A take-out robot's pedestal is a 200 x 100 mm steel column between a foot plate and a head plate, and it needs bracing on its short side, toward the electrical cabinet. Measured from the column's middle and the foot's underside, the column's face is at 100 mm, the foot's top at 20 mm and its end at 180 mm out, and the head's underside at 306 mm. The head has a window that starts 235 mm out. The travelling carriage on the long side rocks the pedestal many times a minute, with up to 2.2 kN m when its drive brakes hard, and 300 pedestals are built a year.

The brace has to tie three plates together in one plane, so a flat web does it: S235, laser-cut from 15 mm plate and welded to column, foot and head.

Its joint with the column is the full 286 mm high. If it took the whole 2.2 kN m alone, the bending stress there would be 2,200,000 / (15 x 286² / 6) = 11 N/mm², which leaves plenty for a weld under changing load.

At the foot it ends 171 mm out, so that 9 mm of plate remains for the seam to run round the toe. At the head it reaches 211 mm, 24 mm short of the window. The outer edge joins the two through a radius of 150 mm, with no notch where a crack could start.

The part in build123d (millimetres):

```python
"""Short web."""

import math
from build123d import *

def pair(half, middle=0):
    return (middle - half, middle + half)


FOOT_T = 20
COLUMN_L = 200
WEB_T, WEB_TOE = 15, 171
HEAD_Z = (306, 326)
ALONG = {"X": Vector(1, 0, 0), "Y": Vector(0, 1, 0), "Z": Vector(0, 0, 1)}


def across(axis, at):
    return {"X": Plane.YZ.offset(at), "Y": Plane.XZ.offset(-at), "Z": Plane.XY.offset(at)}[axis]


def line_through(corners, closed=True):
    """Straights through the corners; a corner with a third number is rounded to that radius."""
    points, turns = [Vector(*c[:2]) for c in corners], []
    for k, (corner, here) in enumerate(zip(corners, points)):
        if len(corner) < 3 or not corner[2]:
            turns.append([here])
            continue
        back, on = (points[k - 1] - here).normalized(), (points[(k + 1) % len(points)] - here).normalized()
        half, radius = math.acos(back.dot(on)) / 2, corner[2]
        turns.append([here + back * radius / math.tan(half), here + (back + on).normalized() * (radius / math.sin(half) - radius), here + on * radius / math.tan(half)])
    edges = []
    for turn, following in zip(turns, turns[1:] + [turns[0] if closed else None]):
        if len(turn) == 3:
            edges.append(Edge.make_three_point_arc(*turn))
        if following and (turn[-1] - following[0]).length > 1e-6:
            edges.append(Edge.make_line(turn[-1], following[0]))
    return Wire(edges)


def prism(axis, corners, span, mode=Mode.ADD):
    """An outline, extruded along the axis over the span."""
    extrude(across(axis, min(span)) * Face(line_through(corners)), amount=abs(span[1] - span[0]), dir=ALONG[axis], mode=mode)


root, throat, tip = -COLUMN_L / 2, (-178, 215, 150), -211
with BuildPart() as web:
    prism("Y", [(root, FOOT_T), (root, HEAD_Z[0]), (tip, HEAD_Z[0]), throat, (-WEB_TOE, FOOT_T)], pair(WEB_T / 2))

result = web.part
```
